- Carries the force of a 32 mm air piston to a tool plate: 804 N push, 691 N pull, 20 mm stroke. Separate guides take all side load. At the end of the outstroke a rubber cushion stops the piston within 1.2 mm, and the rod must stop the plate and its load: up to 0.4 J, with 804 N of air still pushing.
- Datum: the plate's rear face, which the rod butts on. An M6 screw through the plate reaches 12.5 mm into the rod.
- Piston: front face at 40.5 mm, with a 12 H7 pilot 2 mm deep, then an M8 x 1 thread to its rear face at 56.5 mm. Nothing may stand out there.
- Retracted, a lip seal covers 4 to 11 mm and a 12 mm plain bush 13 to 19 mm. Both are slid on over the plate end. The free lips measure 11.4 mm.
- The rod must be held against turning for both threads, with no damage to the seal.
- Air may be moist, -5 to 60 °C.
- Quantity: 4,000 a year.

Moist air and a rubbing seal ask for a smooth surface that doesn't rust, so the rod is stainless 304, turned at both ends and ground to 12 f8.

The full diameter runs 42.5 mm, into the piston's pilot, which centres the two. Behind it a 13.5 mm M8 x 1 stud ends 0.5 mm inside the piston. The whole pull passes through the 6.5 mm thread relief, where 691 N gives 21 MPa. The stop at the end of the outstroke pulls harder: 0.4 J over 1.2 mm is 333 N on average, and as the force climbs from 804 N of push, it peaks near 1,470 N, or 44 MPa, if the cushion acts as an even spring. Rubber stiffens as it is squeezed, but even twice that stays under half of the 200 MPa or so at which 304 yields.

The plate end begins at 11 mm and widens through a 30° cone. It therefore enters the 11.4 mm lips before it spreads them. The M6 thread is 15 mm deep, for 12.5 mm of screw.

Spanner flats would have edges that the seal must pass. A 4 mm hexagon socket in the end of the stud holds the rod instead, both while the piston is screwed on and while the plate screw is tightened.

CAD program (CadQuery, mm):

```python
"""Piston rod. The tapped end lies at z = 0. Its lead-in cone begins inside the free lips of the rod seal."""

from math import cos, radians, tan
import cadquery as cq

STROKE = 20
LEAD, BREAK = 0.5, 0.3  # chamfers that lead into seats and onto shafts
SEAL_LEAD_ANGLE = 30  # cones that a seal passes
DRILL_POINT = 140
RING_T = 1.5
RING_MARGIN = 2  # from the front end of the cylinder housing to the groove of the retaining ring that holds the rod seal's cap
FRONT_CAP_L = 13.5
NOSE_L = 2.5
CUSHION_T = 4
PILOT_DEPTH = 2
PISTON_ROD_D = 11.97  # 12 f8
STUD_D, STUD_PITCH, STUD_L, RELIEF_D, RELIEF_W = 8, 1, 13.5, 6.5, 2  # M8 x 1
STUD_SOCKET, STUD_SOCKET_MOUTH = 4.05, 4.9  # a 4 mm key holds the rod, so the seal meets no spanner flats
STUD_SOCKET_DEPTH, STUD_PILOT_D, STUD_PILOT_DEPTH = 4, 4.2, 5
ROD_THREAD = 6
ROD_CORE = 5
ROD_THREAD_DEPTH = 15
ROD_CORE_DEPTH = 18
PLATE_GAP = 2
CAP_FACE = RING_MARGIN + RING_T  # from the housing's end to a cap's outer face
PISTON_X = CAP_FACE + FRONT_CAP_L - NOSE_L + CUSHION_T + STROKE
PISTON_ROD_L = PLATE_GAP + PISTON_X + PILOT_DEPTH  # without its stud


def lead_length(step):
    """Length of a seal's lead-in cone that narrows by step on the radius."""
    return step / tan(radians(SEAL_LEAD_ANGLE))


def point_length(d):
    """Length of a drill's point."""
    return d / 2 / tan(radians(DRILL_POINT / 2))


def half_section(points):
    """A closed outline through (diameter, z) points, to be revolved about Z."""
    return cq.Workplane("XZ").polyline([(d / 2, z) for d, z in points]).close()


def ring_section(bore, d, z, width):
    return half_section([(bore, z), (d, z), (d, z + width), (bore, z + width)])


def tapped_section(thread, core, thread_depth, core_depth):
    """A blind tapped hole that runs up from z = 0, with its chamfer and drill point."""
    return half_section([
        (0, 0), (thread + 2 * BREAK, 0), (thread, BREAK), (thread, thread_depth),
        (core, thread_depth), (core, core_depth), (0, core_depth + point_length(core)),
    ])


def pilot_section(d, depth, mouth, top):
    """The drilled pilot hole of a hexagon socket. It runs down from z = top."""
    return half_section([(0, top), (mouth, top), (d, top - (mouth - d) / 2), (d, top - depth), (0, top - depth - point_length(d))])


def hexagon(across_flats, z):
    return cq.Workplane("XY", origin=(0, 0, z)).polygon(6, across_flats / cos(radians(30)))


tip = PISTON_ROD_L + STUD_L
rod = (
    half_section([
        (0, 0), (PISTON_ROD_D - 2 * LEAD, 0), (PISTON_ROD_D, lead_length(LEAD)),
        (PISTON_ROD_D, PISTON_ROD_L - BREAK), (PISTON_ROD_D - 2 * BREAK, PISTON_ROD_L),
        (STUD_D, PISTON_ROD_L), (STUD_D, tip - STUD_PITCH), (STUD_D - 2 * STUD_PITCH, tip), (0, tip),
    ])
    .revolve()
    .cut(ring_section(RELIEF_D, STUD_D, PISTON_ROD_L, RELIEF_W).revolve())
    .cut(tapped_section(ROD_THREAD, ROD_CORE, ROD_THREAD_DEPTH, ROD_CORE_DEPTH).revolve())
    # Hexagon socket in its pilot hole
    .cut(pilot_section(STUD_PILOT_D, STUD_PILOT_DEPTH, STUD_SOCKET_MOUTH, tip).revolve())
    .cut(hexagon(STUD_SOCKET, tip).extrude(-STUD_SOCKET_DEPTH))
)

result = rod
```
